One flank of a floor vehicle's welded sheet body, 300 a year. Distances run back from the bumper's face, heights up from the floor, in mm. The roof's underside slopes up at 30° from 424 high at 45, rolls at radius 248 into a level at 508, and ends at 798. The nose sheet's edge is at 100, down to 190. Ahead of 135, between 85 and 190, a scanner must see out. The apron below has its face at 26. The back wall rises at 710 from 250 to 395, leans to 740 at 425, then runs level to 798. The tail is 250 high and ends at 950. A 180 wheel turns at 822. A castor at 232, 50 inboard, reaches 68 all round and 89 high. The bumper's end plate takes M4 screws at 42 and 68, 52 high; a 4 mm lead leaves at the apron's face, 45 high.

The neighbours draw most of this outline, so the panel stays flat: 2 mm DC01, laser-cut, TIG-welded to the bent sheets round it, ground and powder-coated. Without folds, one blank serves both flanks; only the side from which the nuts are clinched changes.

The lower edge is 30 mm above the floor. The castor swings out beyond the panel. At 50 mm from its pivot it needs 46 mm fore and aft, so a notch runs from 60 mm ahead of the pivot to 98 mm behind it, and up to 96 mm, above the fork.

The wheel arch is 208 mm wide with a round top 216 mm up. That leaves 14 mm beside the tyre and 36 mm above it.

Two outer corners, at apron and tail, have 4 mm radii to match the bends they meet. Two 5.4 mm holes take clinched M4 nuts. The lead drops into a notch that is open at the front, so it need not be threaded through.

The part in CadQuery (millimetres):

```python
"""Side panel."""

import math
import cadquery as cq

LENGTH = 950
SKIN = 2  # sheet thickness, and the inside radius of the neighbours' bends
SKIRT_Z = 30
DECK_Z = 510
UNDER_DECK = DECK_Z - SKIN
DECK_END = 800
NOSE_X = 45
NOSE_Z = 424  # underside of the roof's front edge
SLOPE = 30
CROWN_R = 248  # inside the roll between the roof's slope and its level
KNEE_X = NOSE_X + (UNDER_DECK - NOSE_Z) / math.tan(math.radians(SLOPE))
SEAM_X = 100  # front panel meets side panel
CHIN_Z = 190
THROAT_X = 135
APRON_X = 26
APRON_Z = 85
BROW_Z = 425
BROW_CHAMFER = 30
BACK_X = 710
FENDER_Z = 250
NOTCH_X = (172, 330)
NOTCH_Z = 96
ARCH_Z = 112
ARCH_R = 104
EDGE_LEAD, EDGE_NOTCH = (218, 45), (16, 10)  # the lead's distance from the vehicle's middle, and its height; the notch's cutter, half of which lies ahead of the sheet
END_PLATE_Z = 52
END_SCREWS_X = (42, 68)
REAR_X = 822
CLINCH = {3: (4.2, 6.3, 1.5), 4: (5.4, 7.9, 2), 5: (6.4, 8.7, 2)}  # shank, body, height


def corners(sheet, *places):
    """The sheet's corners nearest to these places."""
    edges = sheet.edges("|Y")
    return sheet.newObject([edges.edges(cq.selectors.NearestToPointSelector((x, -SKIN / 2, z))).val() for x, z in places])


def plate(*points):
    """Sheet with this outline in side view."""
    return cq.Workplane("XZ").polyline(points).close().extrude(SKIN)


def block(x0, z0, x1, z1):
    """Rectangular sheet between two opposite corners."""
    return cq.Workplane("XZ").moveTo(x0, z0).rect(x1 - x0, z1 - z0, centered=False).extrude(SKIN)


def under_top():
    """Sheet that fills the side view of the room under the roof."""
    room = plate((NOSE_X, SKIRT_Z), (DECK_END - SKIN, SKIRT_Z), (DECK_END - SKIN, UNDER_DECK), (KNEE_X, UNDER_DECK), (NOSE_X, NOSE_Z))
    room = corners(room, (KNEE_X, UNDER_DECK)).fillet(CROWN_R)
    return corners(room, (DECK_END, UNDER_DECK)).fillet(SKIN)


side = (
    under_top()
    .cut(plate((0, APRON_Z), (THROAT_X, APRON_Z), (THROAT_X, CHIN_Z), (SEAM_X, CHIN_Z), (SEAM_X, DECK_Z), (0, DECK_Z)))
    .cut(plate((BACK_X, FENDER_Z), (DECK_END, FENDER_Z), (DECK_END, BROW_Z), (BACK_X + BROW_CHAMFER, BROW_Z), (BACK_X, BROW_Z - BROW_CHAMFER)))
    .union(block(APRON_X, SKIRT_Z, THROAT_X, APRON_Z))
    .union(block(BACK_X, SKIRT_Z, LENGTH, FENDER_Z))
    .cut(block(NOTCH_X[0], SKIRT_Z, NOTCH_X[1], NOTCH_Z))  # the castor swings out through the notch
)

# wheel arch
side = side.cut(cq.Workplane("XZ").center(REAR_X, 0).slot2D(2 * (ARCH_Z + ARCH_R), 2 * ARCH_R, 90).extrude(SKIN))

side = side.cut(
    cq.Workplane("XZ")
    .pushPoints([(x, END_PLATE_Z) for x in END_SCREWS_X])
    .circle(CLINCH[4][0] / 2)
    .extrude(SKIN)
)

# for the safety edge's lead, behind the end plate
side = side.cut(
    cq.Workplane("XZ")
    .center(APRON_X, EDGE_LEAD[1])
    .rect(*EDGE_NOTCH)
    .extrude(SKIN)
    .edges("|Y")
    .fillet(3)
)

side = corners(side, (APRON_X, APRON_Z), (LENGTH, FENDER_Z)).fillet(2 * SKIN)

result = side
```
